A flat three-core lead leaves a waterproof servo through its end wall, and this piece has to seal it and keep tugs and bends away from the solder joints. The cores are 1.3 mm across, side by side at 1.3 mm pitch, joined by a thin web.

Datum: the lead's axis at the wall's outer face. The wall is 2.15 mm thick there. It has a notch 5.3 mm wide whose floor is 1.35 mm below the axis, open at the top until a gasket closes it 1.35 mm above the axis. Inside there is room for 8 mm of width, 2.5 mm up and down from the axis, and 4 mm of depth. Outside, keep within 8 mm of the wall so the servo can still be tilted into its tray. It sees rain, spray and some grease. Quantity: 20,000 a year.

Sealing an open notch and a three-lobed lead calls for soft rubber. Nitrile stands the grease, and it is compression moulded round a blade that leaves the lead's passage.

The neck is 5.6 × 3 mm, so the notch and the gasket squeeze it by 0.15 mm on each side. The passage has three 1.1 mm bores for the 1.3 mm cores, tight enough to seal and grip. A 7 × 4 mm flange, 1 mm thick, sits behind the wall and takes an outward pull. It starts 2.2 mm in, which leaves 0.05 mm for assembly.

Outside, a tail runs to 6 mm from the wall and tapers slightly from 6.6 × 3.6 to 6.4 × 3.3 mm, so the lead bends in rubber and not at the wall's edge. The hold on the lead is by friction alone and needs a pull test.

The part in CadQuery (millimetres):

```python
"""Strain relief."""

import cadquery as cq

CASE_L = 40
GASKET_W = 1.2
POCKET_L = CASE_L - 2 * GASKET_W
SPIGOT_L = POCKET_L - 0.2
LIP_T = 0.85
CORE_D = 1.3
CORE_GRIP, LEAD_WEB = 0.2, 0.5  # the strain relief is moulded this much tight on each core
RELIEF_L, RELIEF_ROOT, RELIEF_TIP, RELIEF_STEP = 6, (6.6, 3.6), (6.4, 3.3), 0.7
RELIEF_NECK = (5.6, 3)
RELIEF_FLANGE = (7, 4)
RELIEF_FLANGE_T = 1
RELIEF_NECK_L = CASE_L / 2 - SPIGOT_L / 2 + LIP_T + 0.05


def lead_section():
    """The way for the flat lead: three cores and the web between them."""
    return (
        cq.Sketch()
        .rarray(CORE_D, 1, 3, 1)
        .circle((CORE_D - CORE_GRIP) / 2)
        .reset()
        .rect(2 * CORE_D, LEAD_WEB)
        .clean()
    )


root = cq.Sketch().rect(*RELIEF_ROOT).vertices().fillet(0.5).reset()
tip = cq.Sketch().rect(*RELIEF_TIP).vertices().fillet(0.5).reset()

relief = (
    cq.Workplane("YZ", origin=(-RELIEF_STEP, 0, 0))
    .placeSketch(root, tip.moved(cq.Location(cq.Vector(0, 0, RELIEF_STEP - RELIEF_L))))
    .loft()
    .faces("<X")
    .edges()
    .fillet(0.3)
)
neck = (
    cq.Workplane("YZ", origin=(-RELIEF_STEP, 0, 0))
    .rect(*RELIEF_NECK)
    .extrude(RELIEF_STEP + RELIEF_NECK_L)
    .edges("|X")
    .fillet(0.2)
)
flange = (
    cq.Workplane("YZ", origin=(RELIEF_NECK_L, 0, 0))
    .rect(*RELIEF_FLANGE)
    .extrude(RELIEF_FLANGE_T)
    .edges("|X")
    .fillet(0.5)
)
lead = cq.Workplane("YZ").placeSketch(lead_section()).extrude(RELIEF_L, both=True)

result = relief.union(neck).union(flange).cut(lead)
```
